A backup battery in a robot's base must be changed every year or so from outside, through an opening 46 mm wide and 100 mm high in a milled pad at least 80 by 144 mm. This part shuts the opening to IP67 on a 1.5 mm sponge gasket squeezed to 1 mm, with M5 threads in the pad at ±31 mm across and ±58 mm up from the opening's centre, and it carries the 55 g battery on its inner side, whose foot is 24 by 88 mm with two M3 holes 76 mm apart. We need 400 a year.

If the battery hangs on the hatch, both come out together, and only the leads have to be freed at the board inside. The hatch must also press a soft gasket evenly between screws 116 mm apart, so it is 2.7 mm steel sheet.

The plate is 78 by 132 mm with 6 mm corners. Each screw then lies 8 mm from the outer edge and 8 mm from the opening, in the middle of the gasket's band.

Two 3 mm holes on the centre line, 76 mm apart, take clinch studs for the battery's foot. The studs are pressed in and close their holes, so the battery's fixing adds no leak. DC01 takes them well.

The blank is cut by laser, tumbled for safe edges, drilled for the studs and powder-coated.

The part in CadQuery (millimetres):

```python
"""Battery hatch."""

import cadquery as cq

CLEAR = {3: 3.4, 4: 4.5, 5: 5.5, 6: 6.6, 8: 9, 10: 11, 12: 13.5}
THICK = 2.66

BATTERY_STUDS = [(0, -38), (0, 38)]

result = (
    cq.Workplane("XY")
    .box(2 * 39, 2 * 66, THICK, centered=(True, True, False))
    .edges("|Z")
    .fillet(6)
    .faces(">Z")
    .workplane(origin=(0, 0, THICK))
    .rarray(2 * 31, 2 * 58, 2, 2)
    .hole(CLEAR[5])
    .faces(">Z")
    .workplane(origin=(0, 0, THICK))
    .pushPoints(BATTERY_STUDS)
    .hole(3)
)
```
